A driverless truck carries its display and navigation laser on an upright post, and the post must not rock on its foot. Design the rib that braces it from behind. Two stand side by side, centred 15 mm off the middle.

The post is a 60 × 100 mm tube with 12 mm outer corners, its 60 mm side facing the rib. It is welded to a foot plate that reaches 79 mm behind it. M10 bolt heads sit on that plate, 56 mm either side of the middle. A plastic cover leaves a slot 66 mm wide around post and ribs. There is free height of 800 mm.

Count on a person pushing with 300 N along the truck, 940 mm above the foot. Everything is welded and stands indoors. 600 a year.

A push of 300 N at 940 mm is 282 N·m at the foot. On the post alone the base is 100 mm deep, so the rear weld takes 2.8 kN. The ribs reach 75 mm further and make the base 175 mm, which brings it down to 1.6 kN.

Each rib is a 6 mm plate of S235, laser-cut and welded to post and foot. At 15 mm off the middle its outer face lies at 18 mm, just where the tube's flat side ends, so the rib's edge has a flat seat. The outer weld lies on the rounded corner, which falls away by only 0.7 mm over a 4 mm leg, and the weld fills that. Both ribs stay well inside the cover's slot and clear of the bolts.

The rib's inner lower corner is cut off at a slant, 8 × 8 mm. The weld between post and foot runs through there with a leg of about 4 mm, and would hold a square corner off. The cut passes 2.8 mm clear of that weld, so the rib sits on both post and foot.

The toe stops 4 mm short of the foot's edge, which leaves a place for the weld. The rib keeps its full depth for most of the lower 160 mm, then turns through a 60 mm radius and narrows to 8 mm at 300 mm height. So its stiffness fades out along the post and doesn't end in a step.

CAD program (build123d, mm):

```python
"""Post gusset, drawn where it stands along and above the truck: the post's rear face is at y = -431, the foot's top at z = 1190, and +y points to the rear.

x = 0 is the middle of the plate's thickness, not of the post.
"""

import math
from build123d import *

ROOF_Z, ROOF_T = 1170, 10
ROOF_TOP = ROOF_Z + ROOF_T
BOW_FRONT = -425
POST_BACK = BOW_FRONT - 6  # the post's rear face; 6 behind it, far above the rib, passes a tie of the truck's mast
POST_FOOT_T = 10
POST_LOW = ROOF_TOP + POST_FOOT_T
GUSSET_T, GUSSET_TOP, GUSSET_TOE = 6, 1490, -356
GUSSET_CUT = 8  # off the inner lower corner, clear of the weld between post and foot


def outline(points):
    """A face through the points (u, v), with a corner radius as an optional third value."""
    ends, edges = [], []
    for before, here, after in zip(points[-1:] + points[:-1], points, points[1:] + points[:1]):
        corner, radius = Vector(*here[:2]), here[2] if len(here) > 2 else 0
        back, on = (Vector(*before[:2]) - corner).normalized(), (Vector(*after[:2]) - corner).normalized()
        half = math.radians(back.get_angle(on)) / 2
        reach = radius / math.tan(half)
        ends.append((corner + back * reach, corner + (back + on).normalized() * radius * (1 / math.sin(half) - 1) if radius else None, corner + on * reach))
    for (start, middle, end), following in zip(ends, ends[1:] + ends[:1]):
        if middle is not None:
            edges.append(Edge.make_three_point_arc(start, middle, end))
        edges.append(Edge.make_line(end, following[0]))
    face = Face(Wire(edges))
    return face if face.normal_at().Z > 0 else -face


with BuildPart() as gusset:
    with BuildSketch(Plane.YZ):
        add(outline([(POST_BACK, POST_LOW + GUSSET_CUT), (POST_BACK + GUSSET_CUT, POST_LOW), (GUSSET_TOE, POST_LOW), (GUSSET_TOE, POST_LOW + 160, 60), (POST_BACK + 8, GUSSET_TOP), (POST_BACK, GUSSET_TOP)]))
    extrude(amount=GUSSET_T / 2, both=True)

result = gusset.part
```
